A drone's battery is lowered by hand between two upright guides, and set down on bare ground between flights. This part closes its underside and carries the cells. Dimensions are from the pack's centre.
- Case above: an aluminium extrusion, 219 × 105 mm, with M4 screw ports at (±109, ±52). Each end has four ribs, 11 and 39 mm either side of the middle, which stand out to 115 mm. Three of the four are hollow, 9.8 mm wide and out to 112.4 mm, and open into the case.
- Cells: a glued stack, 191.8 × 98 mm and 8.9 kg, bedded in adhesive on this part.
- Guides: 230.6 mm apart, with lips 116.6 mm apart. Their lead-in ramps start 39 mm either side of the middle.
- A key rib in the middle of one guide stands in to 110.8 mm.
- Worst load: 5 g, when a parachute opens.
- It must insulate the cells and not feed a fire.
- 6,000 a year.

Insulation, fire behaviour and knocks on the ground point to a flame-retardant plastic, and ribs, screw wells and lead-ins all come free in a mould. So the base is moulded in PC-ABS V0.

It is a closed deck 2.5 mm thick under the cells, open below, 12 mm high in all. Five cross ribs and one lengthwise, 1.8 mm thick, stiffen it. They stop 2 mm above the bottom edge, so the rim takes the ground. At 5 g the cells press with 8.9 × 5 × 9.81 = 437 N, or 109 N on each M4 screw. The screws' heads sit in wells, off the ground.

The corners are bumpers, 230 × 116 mm over all, which leaves 0.3 mm to the guides on each side. Between them the ends step back to 109 mm below the deck, clear of the guides' edge between the ramps and of the key rib. The bottom edge is bevelled, so the pack finds its way in.

The deck itself runs out to 114 mm at both ends, from bumper to bumper, and so closes the case. If it stepped back with the walls below it, the hollow end ribs would reach about 3 mm past it, and leave six openings of about 3 × 10 mm by which water and dirt get in to the cells. At 114 mm it covers the hollows by 1.6 mm and stays 1.3 mm off the guides. Its edge slopes back by 1.4 mm underneath, so that it doesn't catch on them, and a notch 7 mm wide in the middle lets the key rib pass. Both ends are alike, so the base fits either way round. The end walls under this lip lean outward as they rise, so that the mould can draw them downward.

The model, in build123d:

```python
"""Battery base."""

import math
from functools import cache
from build123d import *

BASE_H = 12
CASE_L = 219
POST_X = 109
POST_Y = 52
BASE_L = 230
BASE_W = 116
SHELL_WALL = 2.5
BUMPER_Y = 45
BASE_LEAD = 1.2
BASE_LIP = 114  # the deck's reach, under the case's hollow end ribs
KEY_NOTCH = 7
DRAFT = 1  # on mouldings
CLEAR = {3: 3.4, 4: 4.5, 5: 5.5, 6: 6.6, 8: 8.4}
UP = (Align.CENTER, Align.CENTER, Align.MIN)
X = Vector(1, 0, 0)
Z = Vector(0, 0, 1)
BOTH, BLEND = (1, -1), 0.7


def four(x, y):
    return [(x, y), (-x, y), (-x, -y), (x, -y)]


def mirrored(half):
    """A closed outline from its +x half."""
    return [*half, *[(-x, y) for x, y in reversed(half) if x]]


def lean(height, draft=DRAFT):
    return abs(height) * math.tan(math.radians(draft))


def at(point, z=Z, x=None):
    return Location(Plane(origin=Vector(point), x_dir=x, z_dir=z))


def prism(points, z0, z1, draft=0, r=0, mode=Mode.ADD):
    """An outline at z0, extruded to z1; with draft it narrows on the way."""
    way = 1 if z1 > z0 else -1
    with BuildSketch(Plane((0, 0, z0), X, Z * way), mode=Mode.PRIVATE) as plan:
        with BuildLine():
            Polyline([(x, y * way) for x, y in points], close=True)
        make_face()
        if r:
            fillet(plan.vertices(), r)
    face = plan.sketch.face()
    return extrude(face if face.normal_at().Z * way > 0 else -face, abs(z1 - z0), taper=draft, mode=mode)


def block(length, width, z0, z1, draft=0, r=0, centre=(0, 0), mode=Mode.ADD):
    return prism([(centre[0] + x, centre[1] + y) for x, y in four(length / 2, width / 2)], z0, z1, draft, r, mode)


def pegs(spots, d, z0, z1, draft=0, mode=Mode.ADD):
    """Round bosses or holes, d across at z0; with draft they narrow toward z1."""
    with Locations(*[at((x, y, z0), Z if z1 > z0 else -Z) for x, y in spots]):
        if draft:
            Cone(d / 2, d / 2 - math.copysign(lean(z1 - z0, abs(draft)), draft), abs(z1 - z0), align=UP, mode=mode)
        else:
            Cylinder(d / 2, abs(z1 - z0), align=UP, mode=mode)


def blend(builder, z, reach=math.inf):
    """Rounds the inside corners at one height of a moulding or casting, as far as reach in y."""
    solid = builder.part.solid()

    def inside_corner(edge):
        middle, across = edge.position_at(0.5), edge.tangent_at(0.5).cross(Z)
        return abs(middle.Y) < reach and sum(solid.is_inside(middle + (across * a + Z * b) * 0.05) for a in BOTH for b in BOTH) == 3

    fillet([edge for edge in builder.edges() if all(abs(edge.position_at(t).Z - z) < 0.001 for t in (0, 0.5, 1)) and inside_corner(edge)], BLEND)


POSTS = four(POST_X, POST_Y)


@cache
def make_battery_base():
    """A closed deck under the cells, ribbed and open below, with a bumper at each corner."""
    end, x, y = CASE_L / 2, BASE_L / 2, BASE_W / 2
    outline = mirrored([(x - 3, -y), (x, 3 - y), (x, -BUMPER_Y - 2), (end, 3 - BUMPER_Y), (end, BUMPER_Y - 3), (x, BUMPER_Y + 2), (x, y - 3), (x - 3, y)])
    with BuildPart() as base:
        prism(outline, BASE_LEAD, BASE_H, DRAFT, 3)
        prism(outline, BASE_LEAD, 0, r=3)
        chamfer(base.faces().sort_by(Axis.Z)[0].edges(), BASE_LEAD - 0.2)
        block(CASE_L - 2 * SHELL_WALL - 1, BASE_W - 2 * SHELL_WALL - 1, 0, BASE_H - SHELL_WALL, 2, 3, mode=Mode.SUBTRACT)
        for k in range(-2, 3):
            block(1.8, BASE_W - 3, BASE_H - 1, 2, 0.5, centre=(k * 38, 0))
        block(CASE_L - 3, 1.8, BASE_H - 1, 2, 0.5)
        for spot in four(POST_X - 4, POST_Y - 0.5):
            block(8, 6, 0, BASE_H - SHELL_WALL, DRAFT, 0, spot, Mode.SUBTRACT)
        pegs(POSTS, 8, 0, BASE_H - SHELL_WALL, DRAFT, Mode.SUBTRACT)
        pegs(POSTS, CLEAR[4], 0, BASE_H, mode=Mode.SUBTRACT)
        blend(base, BASE_H - SHELL_WALL)
        recess = [(end - 0.5, 2.5 - BUMPER_Y), (end + 16, -BUMPER_Y - 12.5), (end + 16, BUMPER_Y + 12.5), (end - 0.5, BUMPER_Y - 2.5)]
        for s in BOTH:
            prism([(s * a, b) for a, b in recess][::s], 0, BASE_H - SHELL_WALL, DRAFT, 3, Mode.SUBTRACT)  # drawn downward, from under the lip
            block(7, 2 * BUMPER_Y + 6, BASE_H, BASE_H - SHELL_WALL, 30, centre=(s * (BASE_LIP - 3.5), 0))  # the lip that closes the end ribs
            block(10, KEY_NOTCH, BASE_H - SHELL_WALL, BASE_H, DRAFT, centre=(s * (end + 5), 0), mode=Mode.SUBTRACT)  # for the guide's key rib
    return base.part


result = make_battery_base()
```
